- One of three planets in the reduction gear of a rover's wheel. It turns on a fixed pin, between sun and ring.
- Sun: 12 teeth, module 1, profile shift +0.3, 33 mm from the planet's axis.
- Ring: 120 internal teeth, shifted 0.3 mm toward the ring's axis (117.4 mm across the tips), 13 mm wide.
- Bearing: a drawn-cup needle bearing, 16 mm outside and 10 mm long, pressed into the planet.
- Thrust washers stand 10.5 mm apart on the pin.
- The next planet's axis is 57.2 mm away.
- Peak torque on the sun is 5.7 N m, shared by three; normal speed of the planet is 540 rpm.
- Greased and sealed. Both flanks work on every turn, one against the sun and one against the ring.
- Needed: 240 a year.

Each mesh carries 5.7 N m / 3 / 6 mm = 317 N. On the small sun that means a contact pressure of about 850 MPa over a 10.3 mm face, too much for soft steel in long service. Case-hardened 16MnCr5 has ample margin and keeps a tough core for teeth that are bent both ways.

The centre distance gives 54 teeth. A profile shift of -0.3 balances the sun's +0.3, so the 33 mm holds. The tips then measure 55.4 mm and miss the next planet by 1.8 mm.

The blank is turned, hobbed, hardened and ground. It stays a plain disc, which is easy to hold and to stack. The 10.3 mm width leaves 0.2 mm between the thrust washers. The bore has to grip the needle bearing's thin cup without squeezing it, since in a steel gear the cup takes the bore's size. It is therefore 16 N6, which is 15.980 to 15.991 mm, ground after hardening, and is drawn at 15.985 mm. A bore 0.03 mm under 16 mm would be 0.01 mm tighter than this fit allows, and the needles could lose their play.

The model, in CadQuery:

```python
"""Planet gear."""

import math
import cadquery as cq

LEAD_IN = 0.4  # chamfer on turned edges
PRESS = 0.015  # off the needle bearing's seat: the middle of 16 N6, ground after hardening
MODULE = 1
PLANET_TEETH = 54
SUN_SHIFT = 0.3
BACKLASH = 0.08
PLANET_W = 10.3
NEEDLE_OD = 16


def polar(radius, angle):
    return (radius * math.cos(math.radians(angle)), radius * math.sin(math.radians(angle)))


def tooth_flank(teeth, shift, thicker, root, tip):
    """(radius, half angle in degrees) up an involute flank of 20 degrees."""
    base, involute = MODULE * teeth / 2 * math.cos(math.radians(20)), lambda a: math.tan(a) - a
    half = (math.pi / 2 + 2 * shift * math.tan(math.radians(20)) + thicker / MODULE) / teeth + involute(math.radians(20))
    return [(r, math.degrees(half - involute(math.acos(base / r)))) for r in (root, (root + tip) / 2, tip)]


def gear_outline(teeth, flank):
    """A tooth stands on +x."""
    outline = cq.Workplane("XY")
    for k in range(teeth):
        turn = 360 * k / teeth
        rise, fall = ([polar(r, turn + side * a) for r, a in flank] for side in (-1, 1))
        outline = outline.lineTo(*rise[0]) if k else outline.moveTo(*rise[0])
        outline = outline.threePointArc(rise[1], rise[2]).lineTo(*fall[2]).threePointArc(fall[1], fall[0])
    return outline.close()


blank = (
    cq.Workplane("XY")
    .circle(MODULE * (PLANET_TEETH + 2 - 2 * SUN_SHIFT) / 2)
    .circle((NEEDLE_OD - PRESS) / 2)
    .extrude(PLANET_W)
    .faces("<Z or >Z")
    .edges()
    .chamfer(LEAD_IN)
)

pitch_r = MODULE * (PLANET_TEETH / 2 - SUN_SHIFT)
flank = tooth_flank(PLANET_TEETH, -SUN_SHIFT, -BACKLASH, pitch_r - 1.25 * MODULE, pitch_r + MODULE + 0.05)
planet = blank.intersect(gear_outline(PLANET_TEETH, flank).extrude(PLANET_W))

result = planet
```
